- Holds a downward-looking camera over a window in a robot's floor, so that it can read floor labels.
- Datum: top of the two floor ribs, midway between them, over the window.
- Ribs: 20 mm wide, centred at y = ±42, each with an M5 thread at x = 0.
- Camera: 44 x 44 mm, 110 g, top face at z = 56, with four M3 threads in that face on a 30 x 30 mm pattern. It reaches 42 mm down.
- Battery leads, up to 5.5 mm thick, run along x at y = ±42, z = 15 to 27.
- Gearboxes begin at y = ±58.
- Only driving shocks load it; at 5 g the camera pulls with about 5 N.
- 60 a year.

The camera hangs from its top face above two ribs, so the shape is a hat: two feet, two legs and a roof. One strip of 2 mm aluminium, cut and bent four times, makes it without a joint. 5052 takes bends at a 2 mm inside radius, and 5 N asks for no more thickness.

The roof's underside is at 56 mm, where the camera's top has to be. The legs stand 64 mm apart inside, 10 mm clear of the camera on each side. Their outer faces at y = ±34 leave the battery leads their way over the feet. The feet end at ±52, level with the ribs' edges and 6 mm short of the gearboxes.

The strip is 40 mm wide, which leaves 5 mm outside the M3 hole centres. The feet's holes are only about 3 mm from the bends, so they are drilled last and stay round.

The part in CadQuery (millimetres):

```python
"""Camera bridge."""

import cadquery as cq

CLEAR = {2: 2.4, 3: 3.4, 4: 4.5, 5: 5.5, 6: 6.6}  # clearance holes, ISO 273 medium
RIB_W = 20
SPINE_Y = 42
BRIDGE_T = 2
BRIDGE_W = 40
BRIDGE_SPAN = 64
BRIDGE_H = 56
CAMERA_SCREWS = 30

BRIDGE_FOOT = SPINE_Y + RIB_W / 2
span = BRIDGE_SPAN
height = BRIDGE_H
foot = BRIDGE_FOOT
width = BRIDGE_W
thickness = BRIDGE_T
screw_y = SPINE_Y

inner = span / 2
outer = inner + thickness
top = height + thickness

path = [(-foot, 0), (-inner, 0), (-inner, height), (inner, height), (inner, 0), (foot, 0)]
other = [(foot, thickness), (outer, thickness), (outer, top), (-outer, top), (-outer, thickness), (-foot, thickness)]


def bends(body, corners):
    """The edges across the strap that pass through the given (|y|, z) corners."""
    return body.edges("|X").filter(
        lambda e: any(abs(abs(e.Center().y) - y) < 0.01 and abs(e.Center().z - z) < 0.01 for y, z in corners)
    )


strap = cq.Workplane("YZ").polyline(path + other).close().extrude(width / 2, both=True)
strap = bends(strap, [(inner, height), (outer, thickness)]).fillet(thickness)  # inside of the bends
strap = bends(strap, [(inner, 0), (outer, top)]).fillet(2 * thickness)  # outside of the bends

foot_holes = (
    cq.Workplane("XY")
    .pushPoints([(0, -screw_y), (0, screw_y)])
    .circle(CLEAR[5] / 2)
    .extrude(top)
)
top_holes = (
    cq.Workplane("XY")
    .rarray(CAMERA_SCREWS, CAMERA_SCREWS, 2, 2)
    .circle(CLEAR[3] / 2)
    .extrude(top + 1)
)

result = strap.cut(foot_holes).cut(top_holes)
```
